Children must not reach the lithium cell in the belly of a toy quadcopter. This part shuts its bay.

Interfaces, in mm from the ground under the craft's centre, y forward:

- Bay: opening 18 × 28 centred at (0, −1), walls 1 thick, lower face at z 8.6. Foam pushes the 5 g cell down on this part.
- Hinge: a fixed bar, 2 diameter and 12 long between lugs, along y at x 12.4, z 9.7.
- Screw: 1.7 × 8 at (−11.8, −1), with a neck 1.15 wide and 4.6 long under its head, into a boss 4 wide.

It must open only with a screwdriver, and the screw must stay with it. Shut, it must not pull off its hinge, and it must hold in a 1 m drop. Once loosened, a fingernail opens it. 300,000 a year.

The hinge should need no pin, so a clip is moulded on the plate and snaps over the bar. That calls for a springy plastic, PP. The clip's throat is 1.7, so it opens by 0.3 as the 2 mm bar passes. Its 2.2 bore then turns freely.

The mouth faces down when the door is shut. A pull on the door bears on the closed top of the clip and can't open it. To fit or remove it, the door is first swung right over.

The plate covers the bay's walls, 20 × 30. It is 1 thick at its rim, and a pad under it, 19 × 29, makes the rest 2 thick. The pad is set in by 0.5 to leave the screw's head room. On the far side an ear, 1 thick, carries the screw in a 1.4 hole. The 1.7 thread is driven through once, after which the screw hangs by its 1.15 neck. The ear stands 2 past the boss to give a fingernail its hold.

The pad is there to keep a child out. Screw and clip hold the plate only across its middle, and each end reaches 15 beyond. Without the pad, a pull of 10 N at an end bends the plate down by about 5 (PP's modulus taken as 1,300 MPa) and stresses it to 45 MPa, while PP yields at about 30. With it, the same pull bends the end down by about 0.7, at 12 MPa, which lets no finger in, and the plate springs back.

CAD program (build123d, mm):

```python
"""Battery door. A plate with a clip that snaps over the hinge bar. The clip's mouth faces down, so the shut door can't be pulled off it."""

import math
from build123d import *

TUB_T = 1
LEAD_IN = 0.3
FLOOR_Z = 18
UNDER_Z = FLOOR_Z - TUB_T
CELL_W, CELL_L, CELL_T, CELL_Y, CELL_PLAY = 17, 27, 7, -1, 0.5
FOAM_T = 2
FOAM_SQUEEZE = 0.6
BAY_X, BAY_L, BAY_Z, BAY_CORNER = CELL_W / 2 + CELL_PLAY, CELL_L + 2 * CELL_PLAY, UNDER_Z - CELL_T - FOAM_T + FOAM_SQUEEZE, 0.6
DOOR_T = 1
PLATE_T = 2  # with its pad
NAIL_L = 1.5
DOOR_Z = BAY_Z - DOOR_T
HINGE_X = 12.4
HINGE_Z = 9.7
BAR_D = 2
BAR_L = 12
CLIP_T, CLIP_PLAY, CLIP_THROAT = 0.9, 0.2, 1.7
DOOR_SCREW = (-11.8, CELL_Y)
DOOR_BOSS_D = 4
DOOR_HOLE_D = 1.4
LOW = (Align.CENTER, Align.CENTER, Align.MIN)


def level(z):
    return Plane.XY.offset(z)


def bay_plan(grow=0):
    with BuildSketch() as plan:
        with Locations((0, CELL_Y)):
            RectangleRounded(2 * (BAY_X + grow), BAY_L + 2 * grow, BAY_CORNER + grow)
    return plan.sketch


bore, half, y = (BAR_D + CLIP_PLAY) / 2, (BAR_L - CLIP_PLAY) / 2, CELL_Y
outer, throat = bore + CLIP_T, CLIP_THROAT / 2
throat_z = -math.sqrt(bore ** 2 - throat ** 2)
with BuildPart() as door:
    with BuildSketch(level(DOOR_Z)) as plan:
        add(bay_plan(TUB_T))
        # The ear for the screw stands out past the boss for a fingernail
        SlotCenterPoint((-BAY_X, y), (DOOR_SCREW[0] - NAIL_L, y), DOOR_BOSS_D + 1)
        fillet([v for v in plan.vertices() if abs(v.X + BAY_X + TUB_T) < 0.01 and abs(v.Y - y) < DOOR_BOSS_D], 1)
    extrude(amount=DOOR_T)
    chamfer(door.faces().sort_by(Axis.Z)[0].edges(), LEAD_IN)
    # A pad stiffens the plate, so that its ends can't be bent open. It is set in to clear the screw's head
    with BuildSketch(level(BAY_Z - PLATE_T)):
        add(bay_plan(TUB_T / 2))
    extrude(amount=PLATE_T - DOOR_T)
    chamfer(door.faces().sort_by(Axis.Z)[0].edges(), LEAD_IN)
    with Locations((*DOOR_SCREW, DOOR_Z)):
        Cylinder(DOOR_HOLE_D / 2, DOOR_T, align=LOW, mode=Mode.SUBTRACT)
    with BuildSketch(Plane((HINGE_X, y, HINGE_Z), x_dir=(1, 0, 0), z_dir=(0, -1, 0))):
        Circle(outer)
        foot_x, low, high = BAY_X - HINGE_X, DOOR_Z - HINGE_Z, BAY_Z - HINGE_Z
        Polygon((foot_x, low), (0, low), (0, 0), (-outer, 0), (-outer - 0.05, high), (foot_x, high), align=None)
        Circle(bore, mode=Mode.SUBTRACT)
        Polygon((-throat, throat_z), (-bore - LEAD_IN, low), (outer, low), (outer, -bore), (bore, -bore), (throat, throat_z), align=None, mode=Mode.SUBTRACT)
    extrude(amount=half, both=True)

result = door.part
```
